The ball nut that lifts a robot's spindle runs in its own flanged bearing. This part holds that bearing above the arm and in line with a second nut below. 1,000 a year.

Datum: the spindle's axis at the top of the arm's pillars, x forward. The pillars have M5 threads at (-22, ±46) and (30, ±46), and any of them can have an 8 mm bore, 5 deep, for a hollow dowel 8 long. The bearing's ring is 66 mm across and 21 long; its 86 mm flange rests at height 33, with six M5 on 75 mm, first at 30°.

A cover leaves 57 mm to each side and 51 ahead, with front corners of 36 mm radius. The lift pushes with up to 630 N either way, and a belt 26 mm below the datum pulls with 120 N. The seat must be screwed down from above with the bearing in place.

The loads are small: 120 N of belt pull, 59 mm below the flange, tilts the bearing with 7 N m, and the seat on its pillars, 26 mm above the belt, with 3 N m. Alignment with the lower nut matters more. So the bore and the face under the bearing's flange are milled in one set-up, from 6061-T6 plate. The underside and the dowels' bores, which put the bearing square and in line over the lower nut, are then milled with the block clamped on that face and centred on that bore. One simple block doesn't justify a casting die.

It is an 8 mm plate, 88 x 104 mm, with an 86 mm boss up to 33 mm. The boss matches the bearing's flange and leaves a 10 mm wall round the 66 mm bore, which holds the six M5 threads.

The four screws stand outside the boss; the nearest heads clear it by 3.7 mm, so a key reaches them past the fitted bearing. Hollow dowels sit round two diagonal screws, which gives them the longest base.

The plate's corners are rounded to 18 mm. At 12 mm they would run into the cover's round front corners.

The part in OpenSCAD (millimetres):

```openscad
// Nut seat. Two hollow dowels put it over the lower nut; it is screwed down with the spindle in both nuts and the belt slack.

$fn = 192;
eps = 0.01;

LEAD_IN = 0.5;
PITCH = 0.8;      // M5
CLEARANCE = 5.5;  // M5
SLEEVE_D = 8;
SLEEVE_OUT = 3.3;

function bolt_circle(d, count, start = 0) =
    [for (k = [0 : count - 1]) let (a = start + 360 * k / count) d / 2 * [cos(a), sin(a)]];

function both_sides(points) = [for (p = points, side = [1, -1]) [p.x, side * p.y]];

SEAT_SCREWS = both_sides([[-22, 46], [30, 46]]);  // from the spindle's axis
SEAT_PLATE = [88, 104];
SEAT_T = 8;
SEAT_H = 33;
NUT_RING_D = 66;
NUT_FLANGE = [86, 7];
NUT_RING_SCREWS = bolt_circle(75, 6, 30);
RING_THREAD = 11;
SEAT_DOWELS = [SEAT_SCREWS[0], SEAT_SCREWS[3]];

module at(points) {
    for (p = points) translate(p) children();
}

// A fitting bore with its lead-in at the mouth.
module seat(d, mouth, floor, lead_in = LEAD_IN) {
    way = sign(floor - mouth);
    rotate_extrude()
        polygon([
            [0, mouth - way * eps],
            [d / 2 + lead_in, mouth - way * eps],
            [d / 2 + lead_in, mouth],
            [d / 2, mouth + way * lead_in],
            [d / 2, floor],
            [0, floor]
        ]);
}

// Blind threads, drilled three pitches deeper.
module tapped(m, mouth, end) {
    way = sign(end - mouth);
    core = (m - PITCH) / 2;
    floor = end + way * 3 * PITCH;
    rotate_extrude()
        polygon([
            [0, mouth - way * eps],
            [m / 2, mouth - way * eps],
            [m / 2, end],
            [core, end],
            [core, floor],
            [0, floor]
        ]);
}

module rounded(size, r) {
    offset(r = r) square([size.x - 2 * r, size.y - 2 * r], center = true);
}

difference() {
    union() {
        linear_extrude(SEAT_T) rounded(SEAT_PLATE, 18);
        cylinder(d = NUT_FLANGE[0], h = SEAT_H);
    }
    seat(NUT_RING_D, SEAT_H, -eps);
    at(NUT_RING_SCREWS) tapped(5, SEAT_H, SEAT_H - RING_THREAD);
    at(SEAT_SCREWS) translate([0, 0, -eps]) cylinder(d = CLEARANCE, h = SEAT_T + 2 * eps);
    at(SEAT_DOWELS) seat(SLEEVE_D, 0, SLEEVE_OUT);
}
```
